Each side wall of a robot's forearm is made of two 5 mm plates that meet end to end, and two of these pieces, 51 mm apart in height, join them from inside. From the seam, the plates' 4.5 mm holes lie 26, 63 and 97 mm to the rear and 12 and 45 mm to the front, on a line 7 mm above the lower edge for the lower piece. A cover screws on from below with M4 at the seam and 80 mm to the rear, 4 mm in from the plate. A motor leaves 9 mm beside the plates, and a bearing block begins 55 mm ahead of the seam. With 10 kg in the gripper the seam carries about 54 N m, shared by both walls. 240 a year.

The seam's moment becomes a pull in one pair of pieces and a push in the other: 54 N m / 51 mm / 2 = 530 N in each. A plain bar carries that easily.

It is sawn from 14 x 8 mm flat bar of 6061, 158 mm long. The 8 mm leave 1 mm to the motor and give the M4 screws a full depth of thread; the front end stays 2 mm short of the bearing block. Five threads run across the bar, three behind the seam and two ahead.

Two more run through its height for the cover. One lies at the seam itself, where 14 × 4 mm remain, and the mean stress is still only 9.5 MPa. The upper pieces don't need these two, but with them one part and one drilling jig serve all four places.

The part in build123d (millimetres):

```python
"""Forearm rail. x runs forward, and the seam lies at x = 160; y runs up from the bar's middle."""

from build123d import *

RAIL_T = 8
RAIL_H = 14
RAIL_FROM = 55
RAIL_TO = 213
RAIL_SCREWS, KEEL_SCREWS = (63, 97, 134, 172, 205), (80, 160)
BASE = (Align.CENTER, Align.CENTER, Align.MIN)
Y = Vector(0, 1, 0)


def holes(d, depth, way, points):
    """Holes that enter the piece at the points and run that way."""
    with Locations(*[Plane(p, z_dir=way).location for p in points]):
        Cylinder(d / 2, depth, align=BASE, mode=Mode.SUBTRACT)


def through(d, points):
    with Locations(*[tuple(p) for p in points]):
        Cylinder(d / 2, 400, mode=Mode.SUBTRACT)


def box(x0, x1, y0, y1, z0, z1, mode=Mode.ADD):
    with Locations(((x0 + x1) / 2, (y0 + y1) / 2, (z0 + z1) / 2)):
        return Box(abs(x1 - x0), abs(y1 - y0), abs(z1 - z0), mode=mode)


with BuildPart() as rail:
    box(RAIL_FROM, RAIL_TO, -RAIL_H / 2, RAIL_H / 2, -RAIL_T / 2, RAIL_T / 2)
    through(4, [(x, 0) for x in RAIL_SCREWS])
    holes(4, RAIL_H, Y, [(x, -RAIL_H / 2, 0) for x in KEEL_SCREWS])

result = rail.part
```
